Design the plate that clamps the seal on a small air pump's piston and carries the inlet reed.

Heights are from the piston's flat face. The PTFE seal lies on it: flange 0.8 mm thick, 30 mm hole, with a lip rising round the plate, 38.8 mm across inside. At top dead centre the fixed plate above is at 5.6 mm, pocketed 2 mm deeper for the reed screw's head. The piston rocks 6.6 degrees each way over a 14 mm stroke. Lost space costs delivery, but nothing may touch.

A central M4 countersunk screw, head about 9 mm, holds the plate. The reed is 30 x 9 x 0.1 mm and lies across that screw. An M3 screw holds it 10.5 mm from the centre, and it covers a 5 mm air port 10.5 mm out on the other side. Pressure reaches 4 bar, with 1450 strokes a minute. Yearly need: 50,000.

Dead space sets the shape. The crown stands 4 mm above the seal's flange, which leaves 0.8 mm under the fixed plate at top dead centre, and about 0.5 mm where the rocking edge comes closest. It is 37.8 mm across, 0.5 mm inside the lip all round, so the lip stays free to move.

A 29.8 mm spigot, as deep as the flange is thick, passes through the seal and rests on the piston. The screw therefore clamps metal to metal and cannot crush the PTFE. A ring-shaped bead bites 0.15 mm into the flange to seal it.

The reed lies in a slot 9.2 mm wide and 0.3 mm deep, which stops it from turning off its port. The countersink goes deep enough to put the M4 head below the slot's floor, so the reed lies flat over it.

The plate is die cast in A380. The crown is then faced, and the slot and holes are cut.

CAD program (CadQuery, mm):

```python
"""Piston plate. z = 0 is the top of the seal's flange, 0.8 mm above the piston's flat face."""

import cadquery as cq

STOCK = 0.5
BORE = 40
CUP_T = 0.8
CUP_HOLE = 30
CUP_BITE = 0.15
CROWN_T = 4
CROWN_D = 37.8
CROWN_SINK_D = 9.4
INLET_D = 5
REED_Y = 10.5
REED_SLOT_W = 9.2
REED_SLOT_H = 0.3


def crown_casting():
    spigot, r, top = CUP_HOLE / 2 - 0.1, CROWN_D / 2, CROWN_T + STOCK
    bead = [(spigot + 1.4, 0), (spigot + 1.7, -CUP_BITE), (spigot + 2.1, -CUP_BITE), (spigot + 2.4, 0)]  # seals on the cup's flange
    return (
        cq.Workplane("XZ")
        .polyline([(0, -CUP_T), (spigot - 0.05, -CUP_T), (spigot, 0), *bead, (r - 0.15, 0), (r, top), (0, top)])
        .close()
        .revolve(360, (0, 0, 0), (0, 1, 0))
        .edges(cq.selectors.RadiusNthSelector(-2))
        .fillet(0.6)
    )


crown = cq.Workplane("XY", origin=(0, 0, CROWN_T))

result = (
    crown_casting()
    .cut(crown.circle(BORE / 2).extrude(1))
    .cut(crown.box(REED_SLOT_W, BORE, 2 * REED_SLOT_H))  # keeps the reed over its port
    .copyWorkplane(crown)
    .pushPoints([(0, 0)])
    .cskHole(4.5, CROWN_SINK_D + 2 * REED_SLOT_H, 90)
    .copyWorkplane(crown)
    .pushPoints([(0, REED_Y)])
    .hole(INLET_D)
    .copyWorkplane(crown)
    .pushPoints([(0, -REED_Y)])
    .hole(3.4)
)
```
